- The last stage of a telescopic arm that reaches past a tote and pulls it out of a rack.
- Datum: the arm's front end, and the middle height of its linear rail.
- Two rail blocks on its outer side, centres 499 and 649 back, each with four M3 on a 25 square.
- Outer side, front: a finger unit, two M4 at 9 back, 27 and 42 below.
- Inner side, rear: a push bar, two M5 at 643 back, 33 and 63 below.
- Belt anchor: two M3, 559 and 589 back, 43 above. Cable bracket: two M3, 650 and 658 back, 67 below.
- The tote's side passes 25 inside the blocks' faces.
- The rail's nearest face runs 6 outside the blocks' faces.
- Pull at the finger: 90 N in use, 200 N at stall, up to 86 inside the arm.
- 1,000 a year.

Everything but the push bar bolts to one plane and the tote slides past the other side, so the arm is a flat plate. I laser-cut it from 6 mm 6061-T6, drill it and paint it black. It is 682 x 132, just enough to reach every fixing from the cable bracket below to the belt anchor above.

Six millimetres leaves 19 to the tote. The block and finger screws are countersunk on that side, so nothing catches a tote. The push bar's M5 holes are tapped in the plate.

The finger pulls off-centre, which bends the plate its thin way. At stall 200 N x 86 mm is 17 N m, or about 24 MPa beside the block's screw holes. The stress is low, but the tip moves about 13 mm sideways. In normal use, at 90 N and nearer the arm, it is about 4 mm. The plate bows outward, away from the tote and toward the rail, which is 6 off. In use it clears the rail. At a stall with the arm nearly in, it touches the rail and presses on it with about 30 N. A thicker plate would be stiffer, but it would take room from the tote and add weight at the tip. I accept the flexing.

The part in build123d (millimetres):

```python
"""Left arm. X (AHEAD) points to the arm's rear, Y to its outer side, Z up.
The brief's datum, the front end at the rail's middle height, lies at x = -374, z = 545; the blocks' faces lie at y = 225."""

import math
from functools import cache
from typing import NamedTuple
from build123d import *

AHEAD, LEFT, UP = Vector(1, 0, 0), Vector(0, 1, 0), Vector(0, 0, 1)
BOTH = (1, -1)
CUT = Mode.SUBTRACT
CLEARANCE = {3: 3.4, 4: 4.5, 5: 5.5, 6: 6.6, 8: 9, 10: 11, 12: 13.5}  # ISO 273 medium
SUNK_HEAD = 2.24  # ISO 10642, times the thread
INNER_Y = (219, 225)
INNER_X = (-374, 308)
INNER_Z = (466, 598)
SLIDE_Z = 545
ARM_BLOCK_X = (125, 275)
BLOCK_HOLES = 25
ARM_ANCHOR_X = 200
ANCHOR_Z = 588
ANCHOR_HOLES = 30
FINGER_Z = 488
ARM_CHAIN_L = 268
ARM_CHAIN_Z = (478, 516)
LEAD_WINDOW_X = 20
LEAD_TIE_STEP = 45
ARM_CHAIN_TAIL = 25  # free length of the arm's cable carrier at the cable bracket, with the arm drawn in
ARM_END_X, WALL_END_X = [LEAD_WINDOW_X + s * (LEAD_TIE_STEP + ARM_CHAIN_L - ARM_CHAIN_TAIL - 12) for s in BOTH]  # ARM_END_X places the cable bracket; WALL_END_X is not used here
PUSH_X, PUSH_Z, PUSH_T = 243, (472, 522), 5


def outline(*corners):
    """A closed sketch through corners (u, v) or (u, v, radius)."""
    with BuildSketch(mode=Mode.PRIVATE) as sketch:
        Polygon(*[corner[:2] for corner in corners], align=None)
        for radius in sorted({corner[2] for corner in corners if len(corner) > 2}):
            fillet([sketch.vertices().sort_by_distance((*c[:2], 0))[0] for c in corners if c[2:] == (radius,)], radius)
    return sketch.sketch


def panel(u0, u1, v0, v1, radius=0):
    """A rectangle between limits, with round corners."""
    with BuildSketch(mode=Mode.PRIVATE) as sketch:
        with Locations(((u0 + u1) / 2, (v0 + v1) / 2)):
            if radius:
                RectangleRounded(abs(u1 - u0), abs(v1 - v0), radius)
            else:
                Rectangle(abs(u1 - u0), abs(v1 - v0))
    return sketch.sketch


def discs(d, *centres):
    with BuildSketch(mode=Mode.PRIVATE) as sketch:
        with Locations(*(centres or [(0, 0)])):
            Circle(d / 2)
    return sketch.sketch


def along_y(sketch, start, end, mode=Mode.ADD):
    """Extrudes an (x, z) sketch."""
    extrude(Plane.XZ.offset(-min(start, end)) * sketch, abs(end - start), dir=LEFT, mode=mode)


def turned(*corners, mode=Mode.ADD):
    """Revolves (diameter, z) corners about Z."""
    revolve(Plane.XZ * outline(*[(corner[0] / 2, *corner[1:]) for corner in corners]), Axis.Z, mode=mode)


def polar(radius, angle, about=(0, 0)):
    return about[0] + radius * math.cos(math.radians(angle)), about[1] + radius * math.sin(math.radians(angle))


def circle_of(pcd, count, start=0, about=(0, 0)):
    return [polar(pcd / 2, start + 360 * k / count, about) for k in range(count)]


def corners_of(width, height, about=(0, 0)):
    return [(about[0] + i * width / 2, about[1] + j * height / 2) for i in BOTH for j in BOTH]


def facing(at, way, x_dir=None):
    """The place whose z axis points that way."""
    way = Vector(way)
    return Plane(origin=at, z_dir=way, x_dir=x_dir or (AHEAD if abs(way.X) < 1e-9 else UP.cross(way))).location


class Screws(NamedTuple):
    """A pattern of like screws: seats are where the heads bear, out is the way the heads point."""
    kind: str
    d: int
    length: int
    out: Vector
    seats: list

    def places(self):
        return [facing(seat, self.out) for seat in self.seats]

    def side(self, s):
        """The pattern as drawn (1), or mirrored to the right side (-1)."""
        return self._replace(out=Vector(self.out.X, s * self.out.Y, self.out.Z), seats=[(x, s * y, z) for x, y, z in self.seats])


def drilled(screws, *corners):
    with BuildPart(mode=Mode.PRIVATE) as cutter:
        turned((0, corners[0][1]), *corners)
    with Locations(*screws.places()):
        add(cutter.part, mode=CUT)


def clear(*patterns):
    """Clearance holes."""
    for screws in patterns:
        d, head, end = CLEARANCE[screws.d], SUNK_HEAD * screws.d, -screws.length
        mouth = [(head, 0), (d, (d - head) / 2)] if screws.kind == "Countersunk" else [(d, 0.5)]
        drilled(screws, *mouth, (d, end), (0, end))


def tap(*patterns, past=8):
    """Tapped through holes."""
    for screws in patterns:
        drilled(screws, (screws.d, 0), (screws.d, -screws.length - past), (0, -screws.length - past))


def level(z, spots):
    return [(x, y, z) for x, y in spots]


def upright(y, spots):
    return [(x, y, z) for x, z in spots]


ARM_BLOCK_SCREWS = Screws("Countersunk", 3, 10, -LEFT, upright(INNER_Y[0], [c for x in ARM_BLOCK_X for c in corners_of(BLOCK_HOLES, BLOCK_HOLES, (x, SLIDE_Z))]))
ARM_END_SCREWS = Screws("Button", 3, 8, UP, level(3, [(-12, 0), (-20, 0)]))
FINGER_BLOCK_SCREWS = Screws("Countersunk", 4, 16, -LEFT, [(INNER_X[0] + 9, INNER_Y[0], FINGER_Z + dz) for dz in (15, 30)])
PUSH_BAR_SCREWS = Screws("Button", 5, 10, -LEFT, [(PUSH_X + 26, INNER_Y[0] - PUSH_T, z) for z in (PUSH_Z[0] + 10, PUSH_Z[1] - 10)])


@cache
def make_left_arm():
    with BuildPart() as part:
        along_y(panel(*INNER_X, *INNER_Z, 4), *INNER_Y)
        along_y(discs(3, *circle_of(ANCHOR_HOLES, 2, 0, (ARM_ANCHOR_X, ANCHOR_Z))), *INNER_Y, CUT)
        along_y(discs(ARM_END_SCREWS.d, *[(ARM_END_X + x, ARM_CHAIN_Z[0]) for x, _, _ in ARM_END_SCREWS.seats]), *INNER_Y, CUT)
        clear(ARM_BLOCK_SCREWS, FINGER_BLOCK_SCREWS)
        tap(PUSH_BAR_SCREWS)
    return part.part


result = make_left_arm()
```
